- Closes the underside of a 12.7 kg bench microscope and carries its mains supply and lamp circuit board.
- Positions are x, y in mm from the optical axis, y to the rear.
- Body above: an open casting with 5 mm walls, 104 mm wide in front and about 177 mm behind, from y = -162 to 210. It has M4 threads at (±42, -122), (±42, 40) and (±60, 199).
- Rubber feet below, 20 mm across and 4 mm high, at (±36, -144) and (±75, 186). With a hand and a camera on the instrument they share about 155 N.
- Supply: M3 threads at (0, 75.5) and (0, 114.5); its case ends at y = 126 and needs air.
- Board: four press-in posts for 4.2 mm holes at (±26.5, -140.5) and (±26.5, -103.5).
- Earth: a 4 mm press-in stud at (-45, 170).
- Spilt medium, ethanol wiping, 5 to 40 °C.
- 400 a year.

The plate has to close the body, carry the electrics and pass the weight to four feet. All of that lies in one plane, so it is a flat laser-cut sheet with no bends.

- **Material:** 1.5 mm galvanised steel. It conducts, so one stud earths the whole plate, and the zinc protects its faces from spilt medium.
- **Strength:** if the instrument rocks on two feet, each carries about 78 N, and the front ones sit 11 mm inside the body's wall. A 20 mm wide strip then sees 114 MPa (78 × 11 × 6 / (20 × 1.5²)), which mild steel still bears.
- **Outline:** it follows the body's flare and stays 1 mm inside the straight front sides, so no sheet edge stands proud of the casting.
- **Holes:** 4.5 mm for the six M4 screws and 3.4 mm for the supply's M3 screws. The posts and the stud get 4.2 and 4 mm.
- **Vents:** seven slots of 24 x 3 mm just behind the supply let air in. The webs between them are 5 mm, over three times the sheet's thickness.

The model, in CadQuery:

```python
"""Base plate."""

import cadquery as cq

CLEAR = {2.5: 2.9, 3: 3.4, 4: 4.5, 6: 6.6}  # screw clearance holes


def pairs(*places):
    return [(side * x, *rest) for x, *rest in places for side in (-1, 1)]


BASE_T = 1.5
HALF = 52
ROWS = [(0, -162, 93, 88.5, 149, 210), (50, -158, 128, 85, 166, 208), (100, -159, 153, 77.5, 175, 205),
        (150, -166, 168, 67, 180, 201.5), (200, -172, 174, 56.5, 182, 198), (250, -176, 176, 53, 183, 195.5)]
BASE_HOLES = pairs((42, -122), (42, 40), (60, 199))
SUPPLY_Y, SUPPLY_HOLES, EARTH_AT = 95, [(0, 75.5), (0, 114.5)], (-45, 170)
BOARD_Y = -122
BOARD_HOLES = pairs((26.5, -18.5), (26.5, 18.5))

_, front, start, wide, end, rear = ROWS[0]

# a corner's third number is its radius
half = [(HALF - 1, front + 2, 12), (HALF - 1, start + 6, 12), (wide - 1.5, end + 3, 4), (wide - 1.5, rear - 1.5, 6)]
corners = half + [(-x, y, r) for x, y, r in half[::-1]]

plate = cq.Workplane("XY").polyline([(x, y) for x, y, _ in corners]).close().extrude(BASE_T)
for x, y, r in corners:
    plate = plate.edges("|Z").edges(cq.selectors.NearestToPointSelector((x, y, BASE_T / 2))).fillet(r)

for d, places in ((CLEAR[4], BASE_HOLES), (CLEAR[3], SUPPLY_HOLES), (4, [EARTH_AT]), (4.2, [(x, y + BOARD_Y) for x, y in BOARD_HOLES])):
    plate = plate.faces(">Z").workplane(origin=(0, 0, 0)).pushPoints(places).hole(d)

# vents
plate = (
    plate.faces(">Z").workplane(origin=(0, SUPPLY_Y + 55, 0))
    .rarray(8, 1, 7, 1)
    .slot2D(24, 3, 90)
    .cutThruAll()
)

result = plate
```
